Two of these plates form the fork at one end of a demolition machine, from which a left and a right support leg hang. Measure sideways from the middle and up from the floor.

- Leg hinges: tubes of 70 mm diameter at ±170, 344 up.
- Leg cylinders: 40 mm pins at ±125, 515 up, gripped by the plates through slit taper sleeves, which fill the outer 14 mm of each hole. Each cylinder pushes with up to 126 kN, shared by two plates.
- Between the plates: a core 80 mm thick and 140 mm wide, from 238 to 400 up.
- Four M20 bolts at ±44, 260 and 378 up, and a bundle of hoses 37 mm thick at the middle, 345 up.
- Outside one plate: a 200 mm wide block toward the chassis.

The cylinder's barrel is 92 mm thick, wider than the gap. It begins 64 mm from its pin and swings from 28° below level to nearly upright. Yearly need: 600.

Each plate carries 63 kN at a cylinder pin. Of the 20 mm thickness the pin's sleeve bears on 14 mm, so it presses on 40 × 14 mm with 112 MPa, which S355 takes well. It also welds to the core and the hinge tubes.

The outline wraps round the loaded points. A radius of 42 mm about the cylinder pin leaves 22 mm of metal round the hole, yet stays clear of the barrel that starts at 64 mm. Below the pin the edge is hollowed to a 200 mm radius, because the lowered barrel would otherwise strike the plate. Round the hinge the radius is 50 mm.

The hinge holes are 70.3 mm, so the tubes slip in for welding. Four 9 mm holes locate the plate in the jig. It is plasma-cut, and the holes that matter are machined.

CAD program (FreeCAD, mm):

```python
"""Bracket plate."""

import math
import FreeCAD as App
import Part
from FreeCAD import Vector


def polar(length, angle, start=(0, 0)):
    return (start[0] + length * math.cos(math.radians(angle)), start[1] + length * math.sin(math.radians(angle)))


def swung(point, angle, pivot=(0, 0)):
    """A point of a link whose origin lies at pivot and which is turned by angle."""
    return polar(point[1], angle + 90, polar(point[0], angle, pivot))


def bearing(start, end):
    return math.degrees(math.atan2(end[1] - start[1], end[0] - start[0]))


def grid(xs, ys):
    return [(x, y) for x in xs for y in ys]


CLEAR = {3: 3.4, 4: 4.5, 6: 6.6, 8: 9, 10: 11, 12: 13.5, 16: 17.5, 20: 22}
SMALL = {"pin": 40, "tube": 70}
WELD_PLAY = 0.3
CHASSIS_LOW = 230
LEG_CYLINDER_FOOT = (125, 515)
LEG_SLOPE = -28
LEG_HINGE_ALONG = (120, -130)
LEG_HINGE = swung(LEG_HINGE_ALONG, LEG_SLOPE, LEG_CYLINDER_FOOT)
BRACKET_PLATE = 20
NECK_HALF = 70
NECK_TOP = 408
BRACKET_BOLTS, BRACKET_HOSE_WAY = grid((-44, 44), (260, 378)), (0, 345)
BRACKET_JIG_HOLES = grid((-115, 115), (290, 440))
BRACKET_HOLLOW = (368, 506, -200)  # clears the cylinder's barrel


def outline_round(*rounds):
    """An outline drawn anticlockwise round circles (x, y, radius); a negative radius is a hollow, 0 a corner."""
    runs = []
    for a, b in zip(rounds, rounds[1:] + rounds[:1]):
        normal = bearing(a, b) - math.degrees(math.acos((a[2] - b[2]) / math.dist(a[:2], b[:2])))
        runs.append((polar(a[2], normal, a), polar(b[2], normal, b), normal, b))
    edges = []
    for (start, end, normal, centre), (onward, _, next_normal, _) in zip(runs, runs[1:] + runs[:1]):
        edges.append(Part.LineSegment(Vector(*start), Vector(*end)).toShape())
        if math.dist(end, onward) > 0.001:
            # a hollow is followed clockwise
            if centre[2] > 0:
                middle = normal + (next_normal - normal) % 360 / 2
            else:
                middle = normal - (normal - next_normal) % 360 / 2
            through = polar(centre[2], middle, centre)
            edges.append(Part.Arc(Vector(*end), Vector(*through), Vector(*onward)).toShape())
    return Part.Face(Part.Wire(edges))


def plate(outline, thickness, *holes):
    """A flat piece about its middle plane; holes are (diameter, places)."""
    piece = outline.translated(Vector(0, 0, -thickness / 2)).extrude(Vector(0, 0, thickness))
    drills = [
        Part.makeCylinder(diameter / 2, thickness + 2, Vector(x, y, -thickness / 2 - 1))
        for diameter, places in holes
        for x, y in places
    ]
    return piece.cut(drills)


def seats(pivot, *places):
    """Holes in a plate for tubes or bosses that are welded in."""
    return (pivot["tube"] + WELD_PLAY, places)


(x, z), (hinge_x, hinge_z) = LEG_CYLINDER_FOOT, LEG_HINGE
half = [(NECK_HALF + 10, CHASSIS_LOW + 10, 10), (hinge_x, hinge_z, 50), BRACKET_HOLLOW, (x, z, 42), (62, NECK_TOP + 22, -22)]
outline = outline_round(*half, *[(-a, b, r) for a, b, r in half[::-1]])

result = plate(outline, BRACKET_PLATE, seats(SMALL, *grid((-hinge_x, hinge_x), [hinge_z])), (SMALL["pin"], grid((-x, x), [z])),
               (CLEAR[20], BRACKET_BOLTS), (44, [BRACKET_HOSE_WAY]), (CLEAR[8], BRACKET_JIG_HOLES))
Part.show(result)
```
